Job: mount a 15 W servo motor in a pocket of a robot's forearm, so that its belt can be tightened.

Measured from the motor axis, with y along the belt:
- The motor is 25 mm square, with a pilot Ø20 x 2 mm and two M2.5 threads on Ø28, at 135° and 315°.
- The pocket is 50 mm wide and runs from y = -15 to 16, with 4.5 mm corners. The motor passes through a 28 mm wide opening in its floor.
- M3 threads in the floor are at (±18.5, 0).
- The pulley's Ø16 hub starts 2.4 mm above the motor's front face.
- The belt pulls with up to 23 N, and needs about 1 mm of adjustment.

Yearly need: 800.

With only 23 N of belt pull, 2 mm of steel is stiff enough. It also matches the pilot's height, so the pulley hub clears both by 0.4 mm.

The plate is 46 x 27 mm with 4 mm corners. It has 2 mm of room at each side of the pocket, and at least 1.5 mm at each end. One slot at each side, 3.4 x 6 mm, lets it slide by ±1.5 mm along the belt, within that room.

The motor has its own threads, so the plate needs only two 2.9 mm clearance holes and no tapping. The 20.4 mm bore takes the pilot. Everything is a flat outline, laser-cut from mild steel and zinced.

The part in OpenSCAD (millimetres):

```openscad
// Wrist motor plate.

$fn = 96;

CLEAR_2_5 = 2.9;
CLEAR_3 = 3.4;
SMALL_PILOT = 20;
SMALL_PCD = 28;
SMALL_PLATE = [46, 27, 2];
SMALL_SLOTS = [[18.5, 0], [-18.5, 0]];
SMALL_SCREWS = bolt_circle(SMALL_PCD, 2, 135);

function polar(radius, angle) = radius * [cos(angle), sin(angle)];

function bolt_circle(pcd, count, start = 0) =
    [for (k = [0 : count - 1]) polar(pcd / 2, start + 360 * k / count)];

module centred(width, height, corner) {
    offset(r = corner)
        square([width - 2 * corner, height - 2 * corner], center = true);
}

module holes(d, spots) {
    for (at = spots)
        translate(at) circle(d = d);
}

module slots(spots, width, length) {
    for (at = spots)
        translate(at)
            hull()
                for (side = [1, -1])
                    translate([0, side * (length - width) / 2]) circle(d = width);
}

linear_extrude(SMALL_PLATE[2])
    difference() {
        centred(SMALL_PLATE[0], SMALL_PLATE[1], 4);
        circle(d = SMALL_PILOT + 0.4);
        holes(CLEAR_2_5, SMALL_SCREWS);
        slots(SMALL_SLOTS, CLEAR_3, 6);
    }
```
